We need the handle that passes around its partner in a pair of key-pin pliers. Measure from the crossing axis, where a 5.9 mm pin joins the two; its 4.5 mm end goes through one side of this handle, with the shoulder stopping inside. On the same line sit a 5.9 mm jaw pin 24 mm ahead and a 3.9 mm guide pin 24 mm behind, the latter with a 3.0 mm end through one side.

Each of those two pins serves a different jaw, 9.8 mm thick, which must be held closely there. At the crossing the partner is 14.3 mm wide and reaches about 12 mm either side of its own hole line, which turns from 74° to 38° from this one. The jaw pin has 9.5 mm heads outside.

Loads at a full 200 N squeeze, 110 mm back: 2,000 N on the jaw pin, 3,050 N on the crossing. The shop already has a die that folds 2 mm strip into a U 14.3 mm wide. Build 10,000 a year.

Straight cheeks wide enough for the partner would leave 2.5 mm beside the jaw on each side. So the cheeks are 10.3 mm apart at the jaw and guide pins and step out by 2.25 mm each at the crossing, to 14.8 mm.

The material is 2 mm S355 forming strip. The existing die folds the U, and a second draw spreads only the cheeks. Trimming, piercing and reaming follow, so that the holes stay in line, then zinc plating.

The steps start about 13 mm from the crossing. Ahead they slope at 45° and finish before the jaw pin's heads. Behind they are steeper, 50°, to clear the partner's cheeks as it swings. That leaves little room to ease them: their edges are estimated at 420 MPa locally with about 1,700 N on the jaw pin, which makes about 490 MPa at the full 2,000 N. Both are over the strip's 355 MPa, so a minute set is accepted and is to be tested at 2,000 N.

The crossing hole is 6.0 mm in one cheek and 4.5 mm in the other, and the guide hole 4.0 and 3.0 mm, to stop the pins' shoulders.

CAD program (CadQuery, mm):

```python
"""Outer handle."""

from math import cos, radians, sin, tan
import cadquery as cq

arm = 24  # centre rivet to jaw pivot, and to guide rivet
centre_d, pivot_d, guide_d = 6, 6, 4  # reamed
centre_tail_d, guide_tail_d = 4.5, 3  # holes for the rivets' tails
side_play = 0.25
jaw_t = 9.8  # ground from 10 mm plate
sheet_t = 2
inside_w = jaw_t + 2 * side_play
handle_w = inside_w + 2 * sheet_t
back_line = [(19, 12.8), (72, 8.2), (106, -11.8), (153, -29.7)]
back_bends = [88, 60]
mouth_r, grip_r = 3.2, 6.5  # the back grows rounder from the mouth to the grip
form_depth, form_ahead, form_flare = 32, 56, 8  # the U before it is trimmed; it flares ahead of the mouth to leave the cheeks flat
eye_r, eye_lean = 6.6, 13
cheek_edge = [(-16.7, 5, 11), (-3.5, 13.2, 14), (19.4, 8.4, 3.5)]  # x, y, radius
grip_edge = [(0.5, -12.2, 60), (52, 1.3, 78), (102, -23.6, 100), (136.5, -37, 15), (147.8, -30.8, 6)]
cheek_end, grip_end = (21, 15), (150, -26.5)  # both edges run out through the back
joggle = sheet_t + side_play
rear_joggle = (36, 12.6, 50, 1.5)  # way and distance from the centre rivet, slope, radius; steeper, to clear the inner cheeks
front_joggle = (206, 13, 45, 2)
crossing_w = handle_w + 2 * joggle
outer_holes = [(-arm, pivot_d, pivot_d), (0, centre_tail_d, centre_d), (arm, guide_tail_d, guide_d)]


def rounded_line(line, start, corners, end):
    """Straights from start to end through corners (x, y, radius)."""
    points = [start, *[c[:2] for c in corners], end]
    line = line.moveTo(*start)
    for before, (x, y, radius), after in zip(points, corners, points[2:]):
        corner = cq.Vector(x, y)
        back = (cq.Vector(before) - corner).normalized()
        on = (cq.Vector(after) - corner).normalized()
        setback = radius / tan(back.getAngle(on) / 2)
        bend = corner + back * setback
        line = line.lineTo(bend.x, bend.y).tangentArcPoint(corner + on * setback, relative=False)
    return line.lineTo(*end)


def channel_section(place, radius, inset):
    """The filled U on a plane across the back, inset from the outside of the sheet."""
    half_w = handle_w / 2 - inset
    corners = [(-inset, -half_w, radius - inset), (-inset, half_w, radius - inset)]
    foot = -inset - form_depth
    return rounded_line(cq.Workplane(place), (foot, -half_w), corners, (foot, half_w)).close()


def channel_form(inset):
    """The solid inside the handle's outer face (inset 0) or inner face (inset sheet_t), untrimmed."""
    bends = [(x, y, radius) for (x, y), radius in zip(back_line[1:-1], back_bends)]
    back = rounded_line(cq.Workplane("XY"), back_line[0], bends, back_line[-1]).wire()
    straight, *grip = sorted(back.edges().vals(), key=lambda e: e.Center().x)
    way = (cq.Vector(back_line[1]) - cq.Vector(back_line[0])).normalized()
    across = cq.Vector(0, 0, 1).cross(way)
    ends = sorted([straight.startPoint(), straight.endPoint()], key=lambda p: p.x)
    mouth, waist = [cq.Plane(origin=p, xDir=across, normal=way) for p in ends]

    mouth_section = channel_section(mouth, mouth_r, inset)
    waist_section = channel_section(waist, grip_r, inset)
    flare = cq.Location((0, 0, 0), (0, 0, 1), -form_flare)
    ahead = cq.Vector((flare * cq.Location(way * -form_ahead)).toTuple()[0])
    cheeks = cq.Solid.extrudeLinear(cq.Face.makeFromWires(mouth_section.val()), ahead)
    neck = cq.Solid.makeLoft([mouth_section.val(), waist_section.val()], True)
    return (
        cq.Workplane(obj=cheeks)
        .union(cq.Workplane(obj=neck))
        .union(waist_section.sweep(cq.Wire.assembleEdges(grip), transition="transformed"))
    )


def joggled_form(inset):
    """The same with both cheeks stepped out where the other handle passes between them."""
    out = sheet_t - inset
    low, top = inside_w / 2 + out, inside_w / 2 + out + joggle
    blocks = []
    for way, at, slope, radius in (rear_joggle, front_joggle):
        start = at + out * tan(radians(slope / 2))
        steps = [(start, top, radius + out), (start + joggle / tan(radians(slope)), low, radius + inset)]
        blocks.append(
            rounded_line(cq.Workplane("XZ"), (-arm, top), steps, (at + 4.5, low))
            .lineTo(at + 4.5, 0)
            .lineTo(-arm, 0)
            .close()
            .extrude(arm + out, both=True)
            .mirror("XY", union=True)
            .rotate((0, 0, 0), (0, 0, 1), way)
        )
    rear, front = blocks
    return channel_form(inset).union(rear.intersect(front))


side_x, side_y = eye_r * sin(radians(eye_lean)), eye_r * cos(radians(eye_lean))
eye_top, eye_bottom = (-arm + side_x, side_y), (-arm - side_x, -side_y)

# trimmed to this outline
outline = rounded_line(cq.Workplane("XY"), eye_top, cheek_edge, cheek_end)
outline = outline.lineTo(grip_end[0], cheek_end[1]).lineTo(*grip_end)
outline = rounded_line(outline, grip_end, grip_edge[::-1], eye_bottom)
outline = outline.threePointArc((-arm - eye_r, 0), eye_top).close()

part = (
    joggled_form(0)
    .cut(joggled_form(sheet_t))
    .intersect(outline.extrude(crossing_w, both=True))
)
for x, upper_d, lower_d in outer_holes:
    part = part.cut(cq.Workplane("XY").center(x, 0).circle(upper_d / 2).extrude(crossing_w))
    part = part.cut(cq.Workplane("XY").center(x, 0).circle(lower_d / 2).extrude(-crossing_w))

result = part
```
